In a four-stage servo gearbox this wheel takes the drive from one pinion and passes it to a steel pinion fixed in it. Heights are from the wheel's lower face, on its own axis.

- Driving pinion: 11 teeth, module 0.3, 20°, shift +0.4, axis 8.85 mm away, teeth from -0.4 to 1.9. Reduction: 48 to 11.
- On that same axis, from 1.9 up to 7.3, turns a larger pinion 6.3 mm across.
- Its own steel pinion has a knurled spigot, 3.22 mm across and 1.5 long; the pinion's teeth start at 6.9.
- Under the wheel stands a fixed dome, 7.7 mm across at height 0 and up to 4.5, set 0.15 mm further from the driving pinion. A 4 mm collar on it ends at 5.4 and carries the spigot's end.
- Another wheel passes above, at 7.3.

Stall torque 0.24 N·m, 870 rpm at full speed, greased. Yearly need: 200,000.

The dome fills the place where a flat wheel's hub would be, so the wheel becomes a bell: teeth at the bottom, pinion seat in the roof.

The hollow is 8.6 mm across, which clears the dome by about 0.3 mm on its nearer side. The bell is 10.4 mm outside, and passes the 6.3 mm pinion with 0.5 mm to spare. That leaves a wall of 0.9 mm.

The roof lies from 5.5 to 6.9. Its bore of 3.18 mm takes the knurled spigot with a press of 0.04, and the spigot's end stands out 0.1 mm to run on the collar.

48 teeth of module 0.3 with a shift of -0.4 fit the centres. At stall they carry 0.24 N·m / 7.2 mm = 33 N. On a 1.5 mm face, with a form factor of 0.37, that is about 200 MPa at the root, which brass bears.

C360 brass turns freely. Outside and bore are cut in one holding, the hollow in a second, and the teeth are hobbed last.

CAD program (FreeCAD, mm):

```python
"""Second wheel. A bell, whose hollow covers the dome of the deck."""

import math
import FreeCAD as App
import Part
from FreeCAD import Vector


class Teeth:
    def __init__(self, count, module, shift, backlash):
        self.count, self.module, self.shift, self.backlash = count, module, shift, backlash


SECOND_WHEEL = Teeth(48, 0.3, -0.4, 0.03)
PRESSURE_ANGLE, ROOT_FILLET = 20, 0.25  # the fillet that the hob leaves, in modules
CENTRE_PIN_Z = 23.4
BUSH_H = 2.2
EDGE = 0.1
GEAR_GAP = 0.4
THRUST = 0.1  # each spigot stands this far out of its wheel, and takes the end thrust
FIRST_FACE = 1
SECOND_FACE = 1.5
OUTPUT_FACE = 5
SECOND_BORE = 3.18
FIRST_Z = CENTRE_PIN_Z + BUSH_H + THRUST
SECOND_Z = FIRST_Z + FIRST_FACE + GEAR_GAP
OUTPUT_Z = SECOND_Z + SECOND_FACE + GEAR_GAP
THIRD_Z = OUTPUT_Z + OUTPUT_FACE + GEAR_GAP
BELL_D, BELL_H, BELL_HOLLOW_D, BELL_ROOF = 10.4, THIRD_Z - GEAR_GAP - SECOND_Z, 8.6, 1.4
BLEND = 0.3
ORIGIN, AXIS = Vector(0, 0, 0), Vector(0, 0, 1)


def polar(r, angle):
    return Vector(r * math.cos(angle), r * math.sin(angle), 0)


def tip_d(teeth):
    return teeth.module * (teeth.count + 2 + 2 * teeth.shift)


def root_d(teeth):
    return teeth.module * (teeth.count - 2.5 + 2 * teeth.shift)


def arc(start, middle, end):
    return Part.Arc(start, middle, end).toShape()


def root_fillet(start, end, normal):
    """An arc that leaves start at right angles to the unit vector normal."""
    chord = end - start
    radius = chord.dot(chord) / (2 * chord.dot(normal))
    centre = start + normal * radius
    to_middle = (start - centre) + (end - centre)
    to_middle.normalize()
    return arc(start, centre + to_middle * radius, end)


def tooth_gaps(teeth, face):
    """The gaps of an involute gear that has a tooth on +x."""
    pressure = math.radians(PRESSURE_ANGLE)
    pitch_r = teeth.module * teeth.count / 2
    base_r, root_r, out_r = pitch_r * math.cos(pressure), root_d(teeth) / 2, tip_d(teeth) / 2 + teeth.module / 10
    width = teeth.module * (math.pi / 2 - 2 * teeth.shift * math.tan(pressure)) + teeth.backlash
    middle = math.pi / teeth.count

    def angle(r, side, less=0):
        roll = math.acos(min(base_r / r, 1))
        half = width / (2 * pitch_r) + math.tan(roll) - roll - math.tan(pressure) + pressure
        return middle + side * (half - less / r)

    def flank(r, side):
        return polar(r, angle(r, side))

    blend = ROOT_FILLET * teeth.module
    foot_r = root_r + blend
    toes = {side: angle(foot_r, side, 1.2 * blend) for side in (-1, 1)}
    flanks, fillets = {}, {}
    for side, toe in toes.items():
        flanks[side] = arc(flank(foot_r, side), flank((foot_r + out_r) / 2, side), flank(out_r, side))
        fillets[side] = root_fillet(polar(root_r, toe), flank(foot_r, side), polar(1, toe))
    outside = arc(flank(out_r, -1), polar(out_r, middle), flank(out_r, 1))
    root = arc(polar(root_r, toes[1]), polar(root_r, middle), polar(root_r, toes[-1]))
    outline = Part.Wire([fillets[-1], flanks[-1], outside, flanks[1], fillets[1], root])
    gap = Part.Face(outline).extrude(Vector(0, 0, face))
    return [gap.rotated(ORIGIN, AXIS, 360 * i / teeth.count) for i in range(teeth.count)]


def turned(*points):
    """A turned piece, from the corners (diameter, z) of half of its section."""
    corners = [Vector(d / 2, 0, z) for d, z in points]
    section = Part.Face(Part.makePolygon(corners + corners[:1]))
    return section.revolve(ORIGIN, AXIS, 360)


roof_z, outer_d = BELL_H - BELL_ROOF, tip_d(SECOND_WHEEL)
gear = turned((BELL_HOLLOW_D, 0), (outer_d, 0), (outer_d, SECOND_FACE), (BELL_D, SECOND_FACE), (BELL_D, BELL_H - BLEND),
              (BELL_D - 2 * BLEND, BELL_H), (SECOND_BORE + 2 * EDGE, BELL_H), (SECOND_BORE, BELL_H - EDGE),
              (SECOND_BORE, roof_z), (BELL_HOLLOW_D, roof_z))
# half a tooth pitch puts the seam of the rim in a gap, so that no tooth tip is split
gear = gear.rotated(ORIGIN, AXIS, 180 / SECOND_WHEEL.count)
gear = gear.cut(tooth_gaps(SECOND_WHEEL, SECOND_FACE))

result = gear
Part.show(result)
```
